The rear leg of a folding bench turns on an 8 mm pin between two steel cheeks. Something must keep the pin from working out, and stay in place through years of folding. The datum is the pin's axis, midway between the cheeks.

- The cheeks are 2.5 mm thick, with outer faces 15.4 mm to each side, and rise 30 mm above the axis.
- The pin's head lies against the inner cheek. Beyond the outer cheek the pin has a 2 mm cross hole, centred 16.6 mm from the middle.
- The inner cheek has a 2.6 mm hole, 24 mm above the axis.
- The leg's end sweeps a radius of 21.9 mm between the cheeks.
- The load is only the pin's drift; the air can be damp.
- 100,000 a year, fitted by hand.

A split pin would hold, but fitting it takes pliers. A wire clip can be its own lock: one straight leg is the cotter, and the other end hooks into the cheek.

The wire is 1.8 mm stainless spring steel, which passes the 2 mm hole and needs no plating. The straight leg reaches 8 mm below the pin's axis. The wire then rises to 48 mm, crosses over the outer cheek and comes down inside the inner one. Its tail turns outward through the 2.6 mm hole and ends 2 mm beyond the cheek.

The tail is drawn 24.4 mm above the axis, against the upper edge of its hole, which keeps the clip from rising off the pin. Nothing pushes it up there, so it can drop 0.8 mm to the lower edge. Its underside, then at 22.7 mm, still clears the swinging leg by 0.8 mm. Three bends of 4 mm radius in one plane suit a wire bender.

The model, in FreeCAD:

```python
"""Lock clip."""

import math

import FreeCAD as App
import Part
from FreeCAD import Vector

PLATE = 2.5
SLEEVE_IN = 25.8
CLIP_WIRE, CLIP_R, CLIP_INNER, CLIP_H = 1.8, 4, -10.3, 48
COTTER_AT = 32
CLIP_HOOK = 24
CLIP_HOLE = 2.6
SLEEVE_W = SLEEVE_IN + 2 * PLATE


def clip_line():
    """The straight leg is the cotter of the hinge pin; the sprung tail hooks into the sleeve's inner cheek, where the hole's edge keeps the clip from rising"""
    cotter, hook = COTTER_AT - SLEEVE_W / 2, CLIP_HOOK + (CLIP_HOLE - CLIP_WIRE) / 2
    p = [
        Vector(cotter, -8, 0),
        Vector(cotter, CLIP_H - CLIP_R, 0),
        Vector(cotter - CLIP_R, CLIP_H, 0),
        Vector(CLIP_INNER + CLIP_R, CLIP_H, 0),
        Vector(CLIP_INNER, CLIP_H - CLIP_R, 0),
        Vector(CLIP_INNER, hook + CLIP_R, 0),
        Vector(CLIP_INNER - CLIP_R, hook, 0),
        Vector(-SLEEVE_W / 2 - 2, hook, 0),
    ]
    # Midpoints of the quarter bends
    d = CLIP_R * math.sqrt(0.5)
    m1 = Vector(cotter - CLIP_R + d, CLIP_H - CLIP_R + d, 0)
    m2 = Vector(CLIP_INNER + CLIP_R - d, CLIP_H - CLIP_R + d, 0)
    m3 = Vector(CLIP_INNER - CLIP_R + d, hook + CLIP_R - d, 0)
    return Part.Wire([
        Part.LineSegment(p[0], p[1]).toShape(),
        Part.Arc(p[1], m1, p[2]).toShape(),
        Part.LineSegment(p[2], p[3]).toShape(),
        Part.Arc(p[3], m2, p[4]).toShape(),
        Part.LineSegment(p[4], p[5]).toShape(),
        Part.Arc(p[5], m3, p[6]).toShape(),
        Part.LineSegment(p[6], p[7]).toShape(),
    ])


profile = Part.Wire(
    Part.makeCircle(CLIP_WIRE / 2, Vector(COTTER_AT - SLEEVE_W / 2, -8, 0), Vector(0, 1, 0))
)
clip = clip_line().makePipeShell([profile], True, False)

result = clip
Part.show(result)
```
